One short piece per drone, 200 a year, gives the battery door something to shut against and carries its catch plate. Measure from the door's inner face and the inner face of the 1.5 mm side panel, whose front edge ends 1.75 mm behind the door and whose inner face lines up with the door's free edge. A square post stands against that inner face, starting 16.8 mm behind the door's inner face. The panel has two 2.3 mm holes, 7.85 mm behind the door's inner face and 16 mm apart in height; the catch plate is 15 mm wide, reaches 12.1 mm outboard, and has two M2.5 holes 8.5 mm apart, 8.6 mm outboard and centred at the same height. The catch pulls with about 30 N as it closes.

One face has to lie along the panel and another across its front edge, so a standard aluminium angle does the job. I saw 25 mm from 15.9 x 1.6 mm stock and drill it in a jig.

One leg lies inside the side panel, held by two M2 screws. It ends 15.9 mm behind the door's inner face, just under 1 mm short of the post. Its 1.6 mm thickness stands inboard of the panel's face, directly behind the door's edge, and that strip is what stops the door.

The other leg passes in front of the panel's edge and reaches 14.3 mm outboard, which backs the whole catch plate with 2 mm to spare. The front edge sits 1.75 mm back, so the 1.6 mm leg fits with 0.15 mm free. The 25 mm length leaves metal beyond both pairs of holes. At 30 N the piece is lightly loaded, so it needs no further shaping.

The model, in FreeCAD:

```python
"""Door jamb. One leg lies inside the box's side; the door shuts on the other, beside the catch plate.

x runs back from the door's inner face, y outboard from 1.6 mm inboard of the side panel's inner face, and z down."""

import math
import FreeCAD as App
import Part
from FreeCAD import Vector

M2_CLEAR = 2.3
M2_5_CLEAR = 2.7
PANEL_T = 1.5
BOX_END = 135
BOX_W = 200
ANGLE_LEG, ANGLE_T = 15.875, 1.6  # 5/8 inch angle
LEAF_L = 25
KNUCKLE_D = 3.5
LEAF_HOLES = [(6.1, y) for y in (-8, 8)]
DOOR_HINGE_ZS = (41, 100)  # above the floor
DOOR_PIN_X = KNUCKLE_D / 2 - BOX_END
CATCH_AT = (88, DOOR_HINGE_ZS[0])  # the lever's pivot on the door
BAIL_AT = (-4, 3.6)
BAIL_L = 18.1
BAIL_WIRE = 1.8
HOOK_X = BAIL_AT[0] + math.sqrt(BAIL_L ** 2 - PANEL_T ** 2) - BAIL_WIRE / 2  # from the lever's pivot
HOOK_HOLES = [(6, y) for y in (-4.25, 4.25)]
JAMB_Y = BOX_W / 2 - PANEL_T - ANGLE_T  # its heel, from the middle
JAMB_SIDE_HOLES = [(BOX_END + DOOR_PIN_X + x, LEAF_L / 2 + y) for x, y in LEAF_HOLES]  # from its heel, and from its end
JAMB_HOOK_HOLES = [(CATCH_AT[0] + HOOK_X + x - JAMB_Y, LEAF_L / 2 + y) for x, y in HOOK_HOLES]


def angle_section():
    """Its heel lies on the origin, and its legs along x and y."""
    points = [(0, 0), (ANGLE_LEG, 0), (ANGLE_LEG, ANGLE_T), (ANGLE_T, ANGLE_T), (ANGLE_T, ANGLE_LEG), (0, ANGLE_LEG)]
    return Part.Face(Part.makePolygon([Vector(x, y, 0) for x, y in points + points[:1]]))


jamb = angle_section().extrude(Vector(0, 0, LEAF_L))
holes = [Part.makeCylinder(M2_CLEAR / 2, ANGLE_T + 2, Vector(x, -1, z), Vector(0, 1, 0)) for x, z in JAMB_SIDE_HOLES]
holes += [Part.makeCylinder(M2_5_CLEAR / 2, ANGLE_T + 2, Vector(-1, y, z), Vector(1, 0, 0)) for y, z in JAMB_HOOK_HOLES]

result = jamb.cut(holes)
Part.show(result)
```
